- Holds the turning end of a cable bundle that rises along a robot's swing axis and twists below this point.
- Datum: swing axis and the top of the gear housing under it.
- Housing threads: two M5, 28.8 mm left of the axis, 43 and 67 mm in front of it.
- Cable clamp: its legs lie on a face 12.8 mm left of the axis that looks right. Its M5 screw enters from the right, 19 mm in front of the axis and 243 mm up. Nobody can reach behind that face.
- Keep free: a Ø62 seal round the axis; a motor from 35 mm behind the axis, up to 148 mm high; another from 110 mm in front, above 218 mm.
- Side pull at the clamp: 20 N, any direction.
- Dry, inside the turret. 400 a year.

The clamp sits 243 mm above its threads and 36 mm further back, so I use an angle with a tall upright that leans back at the top. Its foot is 40 × 24 mm, takes both M5 screws, and stays clear of the seal.

The root is loaded most, with 20 N × 240 mm = 4.8 N m. That gives 80 MPa in the bend's section of 40 × 3 mm, and 110 MPa across the foot's two screw holes. DC01 steel bears that. The top gives by about 5 mm, which a cable bundle doesn't mind.

The upright keeps its full 40 mm up to 60 mm height and then tapers, since the moment falls. Its head ends 3 mm behind the axis, well short of the rear motor. As no spanner gets behind it, the clamp's hole is 6.4 mm, for a pressed-in M5 nut.

It is laser-cut, bent once with a 3 mm inner radius, tumbled because cables lie near it, and zinc-plated.

The model, in CadQuery:

```python
"""Harness bracket.

It is drawn with x to the front, y to the right and z up. Its origin lies on top of the gear housing, 12.8 mm left of the swing axis and 55 mm in front of it.
The planes of clamps and bracket are given from the swing axis instead, with x to the right, y to the back, and z = 0 212 mm under the housing's top.
"""

import cadquery as cq

CLEARANCE = {3: 3.4, 4: 4.5, 5: 5.5, 6: 6.6, 8: 9, 10: 11, 16: 18}

CLIP_T = 0.8
CLIP_LINER = 1.5

BASE_CLIP_D = 21
BASE_CLIP_CENTRE = cq.Vector(-BASE_CLIP_D / 2 - 8.5, 0, BASE_CLIP_D / 2 + CLIP_LINER + CLIP_T)
HOUSING_TOP = 212
BRACKET_T, BRACKET_HALF, BRACKET_SCREWS = 3, 20, [(-12, -16), (12, -16)]
SWING_CLIP_Z = 455  # the turning end of the length that axis 1 twists
SWING_CLIP_AT = cq.Vector(-BASE_CLIP_CENTRE.z, BASE_CLIP_CENTRE.x, SWING_CLIP_Z)
BRACKET_AT = cq.Vector(SWING_CLIP_AT.x, -55, HOUSING_TOP)
BRACKET_EYE = (BRACKET_AT.y - SWING_CLIP_AT.y, SWING_CLIP_AT.z - BRACKET_AT.z)


def angle(t, span, foot, foot_holes, upright, upright_holes):
    """A sheet with one square bend along x, from x = span[0] to span[1], of inner radius t. The foot lies on z = 0 towards -y, and the upright's outer face is y = 0."""
    left, right = span
    piece = (
        cq.Workplane("YZ", origin=(left, 0, 0))
        .moveTo(-foot, 0)
        .lineTo(-2 * t, 0)
        .tangentArcPoint((2 * t, 2 * t))
        .lineTo(0, 3 * t)
        .lineTo(-t, 3 * t)
        .lineTo(-t, 2 * t)
        .tangentArcPoint((-t, -t))
        .lineTo(-foot, t)
        .close()
        .extrude(right - left)
    )
    piece = piece.union(
        cq.Workplane("XZ").polyline([(left, 3 * t), (right, 3 * t), *upright]).close().extrude(t)
    )
    points, d = upright_holes
    piece = piece.cut(cq.Workplane("XZ").pushPoints(points).circle(d / 2).extrude(t))
    points, d = foot_holes
    return piece.cut(cq.Workplane("XY").pushPoints(points).circle(d / 2).extrude(t))


result = angle(
    t=BRACKET_T,
    span=(-BRACKET_HALF, BRACKET_HALF),
    foot=24,
    foot_holes=(BRACKET_SCREWS, CLEARANCE[5]),  # points (x, y), diameter
    upright=[  # its outline (x, z), from the bend's +x end round to the other
        (BRACKET_HALF, 60),
        (0, BRACKET_EYE[1] + 11),
        (-58, BRACKET_EYE[1] + 11),
        (-58, BRACKET_EYE[1] - 11),
        (-BRACKET_HALF, BRACKET_EYE[1] - 32),
    ],
    upright_holes=([BRACKET_EYE], 6.4),
)
```
